This is the plain side wall of a short roller conveyor for 50 kg bags. It carries one end of every roller. Positions are from mid-length and from the wall's lower edge.

- 22 rollers, 50 mm across, lie at 88 mm pitch, centred, with axes 120 mm up. M8 screws enter their spindle ends.
- From the third on, a flat belt drives them from below with its back. Each must be able to settle onto it.
- The belt runs round two 60 mm drums, 62 mm up: the drive drum at -924 mm and the tail drum at +748. Both have M8 spindle ends, and the belt needs tightening.
- Cross members are welded on at +899 and -786 mm, with bars and posts between them.
- Bags must not catch on the wall; roller tops are at 145 mm.
- An M5 earth screw goes low down near the drive end.
- Load: 490 N between the cross members. The site is dusty.
- 40 a year.

Most of this part is a pattern of holes that must agree with the rollers, so I laser-cut it from one flat 5 mm S235 plate. It measures 1,908 x 140 mm, which leaves 30 mm beyond the end rollers' axes and keeps the top edge 5 mm below the roller tops.

The roller holes are upright slots, 9 mm wide with 4 mm of travel. Each roller above the belt is lowered until it bears on it, then clamped. The tail drum has a level slot with 16 mm of travel to tighten the belt, while the drive drum sits in a plain 9 mm hole.

Between cross members 1,685 mm apart, 490 N at mid-span gives about 206,000 N·mm. At a roller slot that is some 16 N/mm², so the plate needs no folded flange. The earth screw's M5 hole is tapped straight into the plate.

CAD program (FreeCAD, mm):

```python
"""Conveyor side."""

import FreeCAD as App
import Part
from FreeCAD import Vector


def grid(xs, ys):
    return [(x, y) for x in xs for y in ys]


def row(count, pitch, middle=0):
    return [middle + (k - (count - 1) / 2) * pitch for k in range(count)]


CLEAR = {3: 3.4, 4: 4.5, 5: 5.5, 6: 6.6, 8: 9, 10: 11, 12: 13.5, 16: 17.5}
FINGER_PITCH = 88
CONVEYOR_T = 5
CONVEYOR_Y0 = -1160
CONVEYOR_Z0 = 235
CONVEYOR_H = 140
ROLLER_COUNT = 22
ROLLER_D = 50
ROLLER_Z = 355
ROLLER_MARGIN = 30
CONVEYOR_L = (ROLLER_COUNT - 1) * FINGER_PITCH + 2 * ROLLER_MARGIN
CONVEYOR_Y = CONVEYOR_Y0 - CONVEYOR_L / 2
ROLLER_Y = row(ROLLER_COUNT, -FINGER_PITCH, CONVEYOR_Y)
DRUM_D = 60
FLAT_BELT_T = 3
DRUM_Z, DRUM_Y = ROLLER_Z - ROLLER_D / 2 - FLAT_BELT_T - DRUM_D / 2, (ROLLER_Y[2], ROLLER_Y[-1])
ROLLER_SET, BELT_TAKE_UP = 4, 16  # slots: each roller is set down onto the belt, and the tail drum tightens it
CONVEYOR_EARTH = (80 - CONVEYOR_L / 2, 20)


def holes(points, diameter):
    """Cutters for round holes through the plate."""
    return [Part.makeCylinder(diameter / 2, CONVEYOR_T + 2, Vector(x, y, -1)) for x, y in points]


def slots(points, separation, diameter, rotation=0):
    """Cutters for slots through the plate, sized between their end centres."""
    a, r = separation / 2, diameter / 2
    wire = Part.Wire([
        Part.LineSegment(Vector(-a, -r, 0), Vector(a, -r, 0)).toShape(),
        Part.Arc(Vector(a, -r, 0), Vector(a + r, 0, 0), Vector(a, r, 0)).toShape(),
        Part.LineSegment(Vector(a, r, 0), Vector(-a, r, 0)).toShape(),
        Part.Arc(Vector(-a, r, 0), Vector(-a - r, 0, 0), Vector(-a, -r, 0)).toShape(),
    ])
    slot = Part.Face(wire).extrude(Vector(0, 0, CONVEYOR_T + 2))
    slot = slot.rotated(Vector(0, 0, 0), Vector(0, 0, 1), rotation)
    return [slot.translated(Vector(x, y, -1)) for x, y in points]


SPINDLE_SCREWS = [(y - CONVEYOR_Y, z - CONVEYOR_Z0) for y, z in grid(ROLLER_Y, [ROLLER_Z]) + grid(DRUM_Y, [DRUM_Z])]


def conveyor_plate():
    plate = Part.makeBox(CONVEYOR_L, CONVEYOR_H, CONVEYOR_T, Vector(-CONVEYOR_L / 2, 0, 0))
    corners = [e for e in plate.Edges if abs(e.Length - CONVEYOR_T) < 1e-6]
    plate = plate.makeFillet(3, corners)
    cutters = slots(SPINDLE_SCREWS[:ROLLER_COUNT], ROLLER_SET, CLEAR[8], rotation=90)
    cutters += slots([SPINDLE_SCREWS[-2]], BELT_TAKE_UP, CLEAR[8])
    cutters += holes(SPINDLE_SCREWS[-1:], CLEAR[8])
    return plate.cut(cutters)


side = conveyor_plate().cut(holes([CONVEYOR_EARTH], 5))

result = side
Part.show(result)
```
